This arm carries one rotor of a drone, 345 mm from the hub's centre, and its motor's leads must run inside it. Two clamps with 16 mm bores, each 4.8 mm wide above the tube, hold it at 42.5 and 95 mm from the centre; a 2 mm dowel standing up in the inner clamp sets its reach and its rotation. The motor mount has a 16.1 mm seat with its floor at 317 mm, and a vertical M2.5 screw crosses it at 300 mm. The rotor lifts with 13 N, and the yearly need is 6,000.

The clamps fix the outside at 16 mm. A 14 mm bore leaves 5.7 mm on each side of the cross screw for the leads.

At the outer clamp the arm bends with 13 N x 250 mm = 3,250 N mm. Over 166 mm³ that is under 20 MPa, well within phenolic laminate. The material is soft, though: at 7 GPa the rotor rises about 9 mm at full lift, which needs a flight test.

The tube is sawn to 278.5 mm, from 38 mm out to 316.5 mm. It ends 0.5 mm short of the seat's floor, so a slightly long cut still goes in. A 2.05 mm hole through the lower wall only, 4.5 mm from the root, takes the dowel. A 2.6 mm hole through both walls, 16.5 mm from the tip, fits the screw closely. With both drilled from the same side, the motor comes out level.

The part in FreeCAD (millimetres):

```python
"""Fixed arm tube. x runs outward from its root, which lies 38 mm from the hub's centre; z is up."""

import FreeCAD as App
import Part
from FreeCAD import Vector

MOTOR_R = 345
ARM_D, ARM_BORE = 16, 14
END_ROOM = 0.5  # between a sawn end and the floor of its seat, so that the screw alone sets the tube's depth
CLAMP_X = (42.5, 95)  # inner and outer clamp, from the hub's centre
FIXED_TUBE_FROM = 38
M25_CLOSE = 2.6
PIN_HOLE = 2.05
TUBE_END = -28
COLLAR_SCREW_X = -45
TUBE_TIP = TUBE_END - END_ROOM
FIXED_TUBE_L = MOTOR_R + TUBE_TIP - FIXED_TUBE_FROM
TIP_HOLE = TUBE_TIP - COLLAR_SCREW_X
FIXED_TUBE_HOLES = [(CLAMP_X[0] - FIXED_TUBE_FROM, (0, 0, -1), PIN_HOLE, 1), (FIXED_TUBE_L - TIP_HOLE, (0, 0, -1), M25_CLOSE, 2)]
d = ARM_D
bore = ARM_BORE
length = FIXED_TUBE_L
holes = FIXED_TUBE_HOLES

stock = Part.makeCylinder(d / 2, length).cut(Part.makeCylinder(bore / 2, length))
stock.Placement = App.Placement(Vector(0, 0, 0), App.Rotation(Vector(1, 1, 1), 120))  # z to x, x to y
for x, side, hole, walls in holes:
    axis = Vector(*side)
    start = Vector(x, 0, 0)
    if walls == 2:
        start = start - axis * d
    stock = stock.cut(Part.makeCylinder(hole / 2, walls * d, start, axis))

result = stock
Part.show(result)
```
